Each of a robot's two shoulder drives has a servo motor in line behind a reducer. This part carries the motor and closes the reducer's grease room.

Datum: the rear face of the reducer's flange.

- Reducer: 395 mm flange; behind it a 352.8 mm rim, 15 mm high, with an O-ring. 24 M12 screws on a 374 mm circle pass through this part, with a steel ring under their heads.
- Motor: its face must lie 33 mm from the datum. Spigot 114.3 mm, four M12 screws on a 200 mm circle entering from the motor's side, a sealing ring 123 mm across in its face, 32 kg, 125 N m peak.
- A cover is held by four M6 screws at (±40, ±120).
- Grease inlet and outlet: M10 × 1 at (0, ±125).
- All screws go in with thread locker, which also seals the holes that are tapped right through into the grease room.
- Fitted by hand, 1 m above the floor.
- 400 a year.

A disc 33 mm thick sets the distance between reducer and motor. Aluminium keeps it near 6 kg, where iron would weigh about 16, and it is lifted into place by hand. At 400 a year a simple sand pattern is enough, with 4 mm of stock on both faces.

One side is bored to 353 mm, 16 mm deep. That clears the reducer's rim by 1 mm and gives its O-ring a smooth wall, with a lead-in chamfer so that the ring isn't cut. The floor left is 17 mm thick. The motor's spigot sits in a 114.3 mm bore through it.

The motor's screws go into threads in that floor. They carry little: 125 N m / (4 × 0.1 m) is about 310 N each. The 24 reducer screws pass through the solid outer rim, so the floor isn't bent when they are tightened.

The part in OpenSCAD (millimetres):

```openscad
// Shoulder motor plate.

$fn = 96;

function polar(r, angle) = [r * cos(angle), r * sin(angle)];
function ring(count, pcd, start = 0) = [for (k = [0 : count - 1]) polar(pcd / 2, start + 360 * k / count)];
function grid(xs, ys) = [for (x = xs, y = ys) [x, y]];

STOCK = 4;  // on cast faces that are machined
LEAD = 1;
CLEARANCE = 13.5;  // M12
PLUG = 10;

MOTOR_SPIGOT = 114.3;
MOTOR_SCREW = 12;
MOTOR_SCREWS = ring(4, 200, 45);

REDUCER_OD = 395;
REDUCER_PILOT = 353;
REDUCER_WIDTH = 140;
REDUCER_FLANGE = 125;
CASE_SCREWS = ring(24, 374);

CARRIER_Y = 250;  // the reducers' output faces
MOTOR_Y = 408;
DRUM_COVER_SCREW = 6;
DRUM_COVER_SCREWS = grid([-40, 40], [-120, 120]);
SHOULDER_PORTS = grid([0], [-125, 125]);

MOTOR_PLATE = MOTOR_Y - CARRIER_Y - REDUCER_FLANGE;
MOTOR_PLATE_RECESS = REDUCER_WIDTH - REDUCER_FLANGE + 1;
DRAFT = MOTOR_PLATE / (MOTOR_PLATE + STOCK);  // the cast rim narrows by 1 up to the unmachined top

eps = 1;

module holes(spots, d) {
    for (spot = spots)
        translate([spot[0], spot[1], -eps])
            cylinder(d = d, h = MOTOR_PLATE + 2 * eps);
}

// The drafted rim, the reducer's recess below and the motor's spigot bore above, both with a lead-in.
module motor_plate_body() {
    pilot = REDUCER_PILOT / 2;
    spigot = MOTOR_SPIGOT / 2;
    rotate_extrude($fn = 360)
        polygon([
            [pilot + LEAD, 0],
            [REDUCER_OD / 2, 0],
            [REDUCER_OD / 2 - DRAFT, MOTOR_PLATE],
            [spigot + LEAD, MOTOR_PLATE],
            [spigot, MOTOR_PLATE - LEAD],
            [spigot, MOTOR_PLATE_RECESS],
            [pilot, MOTOR_PLATE_RECESS],
            [pilot, LEAD]
        ]);
}

difference() {
    motor_plate_body();
    holes(CASE_SCREWS, CLEARANCE);
    holes(MOTOR_SCREWS, MOTOR_SCREW);
    holes(DRUM_COVER_SCREWS, DRUM_COVER_SCREW);
    holes(SHOULDER_PORTS, PLUG);
}
```
